Inside the dry hull of a robot fish a lead screw drives the ballast piston. This block holds the screw's one bearing and passes its thrust to the frame: up to 300 N at stall, or 425 N with the screw freshly greased, mostly aft.

All sizes run from the centre of the block's aft face. The bearing is 6 × 19 × 6 mm and must lie flush with that face, where a 2 mm retainer plate covers it. Four M3 screws come from behind through plate and motor mount, 27 mm apart across and 20 mm up. The 8 mm screw thread leaves forward along the axis. The frame's two side strips stand 60 mm apart, with 4.5 mm holes 6 mm ahead of the datum, 8 mm above and below the axis. Room: 22 mm above, where a screw head hangs, 24 mm below, and 14.5 mm forward, where the screw heads on the moving nut come closest. One needed.

Thrust comes in at the bearing and leaves through side screws, so the block must hold its shape and its threads: aluminium 6061-T6, milled, which suits a single piece. In the dry hull it needs no coating.

It is 60 mm wide to fill the gap between the strips, 32 mm high and 12 mm thick, which keeps 2.5 mm clear of the nut's screw heads. The bearing's seat is bored 19 mm across and 6 mm deep from behind. A 16 mm hole runs on forward, so the outer ring has a 1.5 mm shoulder and the lead screw passes freely.

Aft thrust lands on the retainer and pulls on four M3 threads, at most 106 N each, 7 mm deep. Two M4 threads in each side, at mid-thickness, pass the load on at 106 N each. They are 9.5 mm deep, and their drilled holes stop about 3 mm short of the M3 threads.

The part in OpenSCAD (millimetres):

```openscad
// Bearing block. z = 0 is its forward face and z points aft, so the brief's datum lies at z = 12; y is up.

$fn = 96;

PITCH = [[3, 0.5], [4, 0.7], [6, 1], [8, 1.25], [10, 1]];  // by thread size; this block has M3 and M4
LEAD_IN = 0.5;
M3_THREAD = 7;
M4_THREAD = 9.5;
RAIL_Y = 30;
BLOCK_T = 12;
BLOCK_H = 32;
BLOCK_SCREW_Z = 8;
THRUST_D = 19;
THRUST_W = 6;
THRUST_HOLE = 16;
SPACERS = [for (y = [-13.5, 13.5], z = [-10, 10]) [y, z]];
eps = 0.01;

// Hole down from the origin; sink is the diameter of a 90 degree countersink.
module hole(d, depth, sink = 0) {
    translate([0, 0, -depth])
        cylinder(h = depth + eps, d = d);
    if (sink > 0) {
        sink_depth = (sink - d) / 2;
        translate([0, 0, -sink_depth])
            cylinder(h = sink_depth + eps, r1 = d / 2, r2 = sink / 2 + eps);
    }
}

// Blind thread, drilled three pitches deeper.
module tapped(d, depth) {
    pitch = lookup(d, PITCH);
    hole(d, depth);
    hole(d - pitch, depth + 3 * pitch);
}

module block() {
    difference() {
        translate([-RAIL_Y, -BLOCK_H / 2, 0])
            cube([2 * RAIL_Y, BLOCK_H, BLOCK_T]);

        translate([0, 0, -eps])
            cylinder(h = BLOCK_T + 2 * eps, d = THRUST_HOLE);
        translate([0, 0, BLOCK_T])
            hole(THRUST_D, THRUST_W, THRUST_D + LEAD_IN);

        for (p = SPACERS)
            translate([p[0], p[1], BLOCK_T])
                tapped(3, M3_THREAD);

        for (side = [-1, 1], y = [-BLOCK_SCREW_Z, BLOCK_SCREW_Z])
            translate([side * RAIL_Y, y, BLOCK_T / 2])
                rotate([0, side * 90, 0])
                    tapped(4, M4_THREAD);
    }
}

block();
```
